The tilt motor of a small camera stands behind it, and this part carries the motion forward from crank to camera. It also provides the lower end stop.

- Pins: Ø4.44 at the camera and Ø3.44 at the crank, 30.2 mm apart, both brass. Each leaves 1.9 mm between its shoulders.
- End stop: with the camera 43° down, the part's edge must meet a fixed screw head, Ø5.5, whose axis then lies 5.89 mm from the line through both pins.
- A screw's tip passes 4.2 mm from the camera pin's axis. Parts scatter by up to 0.36 mm there.
- Load at motor stall: 27 N pull; against the end stop, 28 N along the part and 33 N across it at the camera pin, 5 mm from the screw head's contact.
- Play at the pins shows as shake in the picture, so keep it small. No lubrication.
- 3,000 a year.

Acetal slides on brass without grease, and 1.6 mm sheet leaves 0.3 mm of side freedom between the shoulders. The laser cuts the outline. It leaves the eyes small, and they are drilled and reamed in a jig to Ø4.5 and Ø3.5, which gives 0.06 mm of play at each pin and a true centre distance.

The stop decides the width. The edge must lie 5.89 − 2.75 = 3.14 mm from the centre line, so the bar is 6.28 mm wide.

That is a little narrow for the eyes, which therefore swell to Ø6.8 and blend into the bar. The camera eye then passes the screw's tip by 4.2 − 3.4 = 0.8 mm, more than twice the scatter. In a plain pull its walls carry 27 N / (2.3 × 1.6 mm²) = 7 MPa. At the stop the bar bends most where it meets the screw head: 33 N × 5 mm / 10.5 mm³ = 16 MPa, which acetal also bears.

CAD program (CadQuery, mm):

```python
"""Tilt link."""

import math
import cadquery as cq

TILT_DOWN = 43
THIN = 1.6
SERVO_L = 23
SERVO_W = 11.8
CRANK_R = 8
ANGLE_HOLE = 5.4
ANCHOR_BACK = 0.6  # with the camera upright, its pin lies so far behind its hinge, so that the link's eye passes the screw's tip
SHOULDER_HEAD_D = 5.5
PIVOT_D = 4.5
CRANK_PIN_D = 3.5
LINK_EYE_R, LINK_L = 3.4, 30.2
ROCKER_R = 7.7
HINGE_X = -17
TIE_T = 0.9
TILT_SERVO_AT = (SERVO_W + TIE_T + 0.2, -1.5, SERVO_L - SERVO_W / 2)


def turned(x, z, angle):
    """The vector (x, 0, z), turned about the y axis."""
    a = math.radians(angle)
    return cq.Vector(x * math.cos(a) + z * math.sin(a), 0, z * math.cos(a) - x * math.sin(a))


def four_bar(tilt):
    """The camera pin (anchor) and the crank pin, with x backward and z up, and the crank's turn forward from plumb."""
    shaft = cq.Vector(TILT_SERVO_AT[0], 0, TILT_SERVO_AT[2])
    anchor = cq.Vector(HINGE_X, 0, ANGLE_HOLE) + turned(ANCHOR_BACK, ROCKER_R, tilt)
    span = anchor - shaft
    spread = math.acos((span.Length**2 + CRANK_R**2 - LINK_L**2) / (2 * span.Length * CRANK_R))
    crank = math.degrees(math.atan2(-span.x, -span.z) - spread)
    return anchor, shaft + turned(0, -CRANK_R, crank), crank


def link_offset(tilt):
    """How far the link's centre line passes above the hinge."""
    anchor, crank, _ = four_bar(tilt)
    return (anchor - cq.Vector(HINGE_X, 0, ANGLE_HOLE)).cross(crank - anchor).Length / LINK_L


LINK_W = 2 * link_offset(-TILT_DOWN) - SHOULDER_HEAD_D  # its edge meets the screw head on the camera's hinge axis: the lower stop

link = (
    cq.Workplane("XY")
    .center(LINK_L / 2, 0)
    .rect(LINK_L, LINK_W)
    .extrude(THIN)
    .union(
        cq.Workplane("XY")
        .pushPoints([(0, 0), (LINK_L, 0)])
        .circle(LINK_EYE_R)
        .extrude(THIN)
    )
    .edges("|Z")
    .filter(lambda e: 1 < e.Center().x < LINK_L - 1)
    .fillet(LINK_EYE_R)
)

link = (
    link.faces(">Z")
    .workplane(origin=(0, 0, 0))
    .hole(PIVOT_D)
    .pushPoints([(LINK_L, 0)])
    .hole(CRANK_PIN_D)
)

result = link
```
